A battery's main breaker sits in a recess in the housing. Its lever must be visible, protected from spray, and reachable after one hand screw is undone. Datum: middle of the breaker opening on the recess floor; x across, y up, z outward.

- Recess 180 x 104 mm, 28 mm deep; nothing may stand out of it.
- Opening 46 x 54.4 mm. The lever sweeps up to z = 17.5.
- A foam strip 3 x 3 mm lies on the floor round a field of 54 x 62 mm; squeeze it by 25 to 40%.
- Hinge: an upright 3 mm pin, 45 mm long, at x = -44, z = 6. A fixed block holds its middle 36 mm.
- M4 thread in the floor at x = 44, y = 0.
- It must swing open by at least 110°.
- Breaker voltage up to 576 V: flame-retardant material.
- IP55, sheltered outdoors; 50,000 a year.

The lever must be seen through the cover, and the material must resist flame, so I mould the flap in clear V0 polycarbonate.

A hood of 54 x 62 mm stands on a 72 x 80 mm plate. The hood's inside is at z = 19, 1.5 mm above the lever's sweep; its top at z = 21 stays 7 mm inside the recess. The plate is 2.5 mm thick and presses on the foam all round.

The squeeze should not depend on how hard someone turns the screw. A boss under the screw ear therefore meets the floor and stops the plate at 1.8 mm, which squeezes the foam by 40% there.

Two knuckles, 4 mm wide, sit on the pin's free ends with 0.3 mm of play beside the block. Their 3.3 mm bores turn on the 3 mm pin. Short arms join them to the plate, and slides in the mould form the bores.

CAD program (build123d, mm):

```python
"""Breaker flap. A clear hood over the breaker's lever, with two knuckles and an ear whose boss sets the seal's squeeze."""

import math
from build123d import *

SIDES = (-1, 1)
DOWN = (0, 0, -1)
RIGHT = (1, 0, 0)
CLEAR = {3: 3.4, 4: 4.5, 5: 5.5, 6: 6.6, 8: 9, 10: 11}  # clearance holes, ISO 273
WIDTH = 585
MOULD_R = 0.6
FLAP_W = 72
FLAP_H = 80
FLAP_T = 2.5
FLAP_TOP = 21
FLAP_GAP = 1.8
HOOD_W, HOOD_H = 54, 62
PIVOT_X, PIVOT_Z, KNUCKLE_R, KNUCKLE_W, KNUCKLE_PLAY, BLOCK_W = -44, 6, 4, 4, 0.3, 36
FLAP_BORE = 3.3
THUMB_X = 44


def level(z):
    return Plane.XY.offset(z)


def under(z):
    """The plane at height z that looks down; x is kept, y is turned round."""
    return Plane((0, 0, z), x_dir=RIGHT, z_dir=DOWN)


def rounds(d, *spots):
    with BuildSketch(mode=Mode.PRIVATE) as sketch:
        with Locations(*spots or [(0, 0)]):
            Circle(d / 2)
    return sketch.sketch


def pads(w, h, r, *spots):
    with BuildSketch(mode=Mode.PRIVATE) as sketch:
        with Locations(*spots or [(0, 0)]):
            RectangleRounded(w, h, r) if r else Rectangle(w, h)
    return sketch.sketch


def slot(length, d, at=(0, 0), angle=0):
    with BuildSketch(mode=Mode.PRIVATE) as sketch:
        with Locations(at):
            SlotOverall(length, d, rotation=angle)
    return sketch.sketch


def outline(*corners):
    """A polygon through (x, y), or (x, y, radius) where the corner is round."""
    if sum(a[0] * b[1] - b[0] * a[1] for a, b in zip(corners, (*corners[1:], corners[0]))) < 0:
        corners = corners[::-1]
    with BuildSketch(mode=Mode.PRIVATE) as sketch:
        Polygon(*[corner[:2] for corner in corners], align=None)
        for x, y, radius in (corner for corner in corners if len(corner) == 3):
            fillet(sketch.vertices().sort_by_distance((x, y, 0))[0], radius)
    return sketch.sketch


def boss(plane, sketch, height, draft=0, tip=0, mode=Mode.ADD):
    """Extrudes the sketch from the plane, narrowing by the draft angle, with a radius round its tip."""
    with BuildPart(mode=Mode.PRIVATE) as feature:
        extrude(sketch, amount=height, taper=draft)
        if tip:
            fillet(feature.edges().group_by(Axis.Z, tol_digits=3)[-1], tip)
    add(plane.location * feature.part, mode=mode)


def pocket(plane, sketch, depth, draft=0, tip=0):
    boss(plane, sketch, depth, draft, tip, Mode.SUBTRACT)


def across(plane, sketch, width, mode=Mode.ADD):
    """Extrudes the sketch evenly to both sides of the plane."""
    boss(plane.offset(-width / 2), sketch, width, mode=mode)


def pierce(plane, sketch):
    across(plane, sketch, 2 * WIDTH, Mode.SUBTRACT)


def trim(plane, sketch):
    across(plane, sketch, 2 * WIDTH, Mode.INTERSECT)


def inside_corners(casting):
    """The sharp hollow edges where ribs, bosses and walls meet, without the rings at seats and in holes."""
    sides = {}
    for face in casting.faces():
        for edge in face.edges():
            sides.setdefault(edge, []).append(face.normal_at(edge @ 0.5))
    return [edge for edge, normals in sides.items() if not edge.is_closed and normals[0].cross(normals[-1]).dot(edge % 0.5) < -0.4]


def boss_roots(moulding, *heights):
    """The rings where round bosses stand on walls at these heights."""
    return [edge for edge in moulding.edges() if edge.is_closed and any(abs(edge.center().Z - z) < 0.01 for z in heights)]


def knuckles(base, span, *brace):
    """Two eyes round the flap's pivot, span wide over both, that stand on height base; the brace's corners (x, z) widen their section."""
    section = rounds(2 * KNUCKLE_R, (PIVOT_X, PIVOT_Z))
    foot = KNUCKLE_R + (PIVOT_Z - base) * math.tan(math.radians(2))
    section += outline((PIVOT_X - foot, base), (PIVOT_X + foot, base), (PIVOT_X + KNUCKLE_R, PIVOT_Z), (PIVOT_X - KNUCKLE_R, PIVOT_Z))
    with BuildPart(mode=Mode.PRIVATE) as eyes:
        boss(level(base), pads(FLAP_W, KNUCKLE_W, 0, *[(PIVOT_X, side * (span - KNUCKLE_W) / 2) for side in SIDES]), FLAP_TOP, 1)
        trim(Plane.XZ, section + outline(*brace) if brace else section)
    add(eyes.part)


face, root = FLAP_GAP + FLAP_T, 6 - FLAP_W / 2
with BuildPart() as flap:
    boss(level(FLAP_GAP), pads(FLAP_W, FLAP_H, 5) + slot(28, 16, (THUMB_X - 6, 0)), FLAP_T)
    boss(level(face), pads(HOOD_W, HOOD_H, 5), FLAP_TOP - face, 2, 3)
    pocket(level(FLAP_GAP), pads(HOOD_W - 4, HOOD_H - 4, 3), FLAP_TOP - FLAP_GAP - 2, 2, 1)
    fillet(flap.faces().sort_by(Axis.Z)[0].inner_wires()[0].edges(), 2)
    boss(under(FLAP_GAP), rounds(9, (THUMB_X, 0)), FLAP_GAP, 2)
    knuckles(FLAP_GAP, BLOCK_W + 2 * (KNUCKLE_W + KNUCKLE_PLAY), (PIVOT_X, FLAP_GAP), (root, FLAP_GAP), (root, face), (PIVOT_X, PIVOT_Z + KNUCKLE_R))
    fillet(inside_corners(flap) + boss_roots(flap, FLAP_GAP), MOULD_R)
    pierce(Plane.XZ, rounds(FLAP_BORE, (PIVOT_X, PIVOT_Z)))
    pierce(Plane.XY, rounds(CLEAR[4], (THUMB_X, 0)))

result = flap.part
```
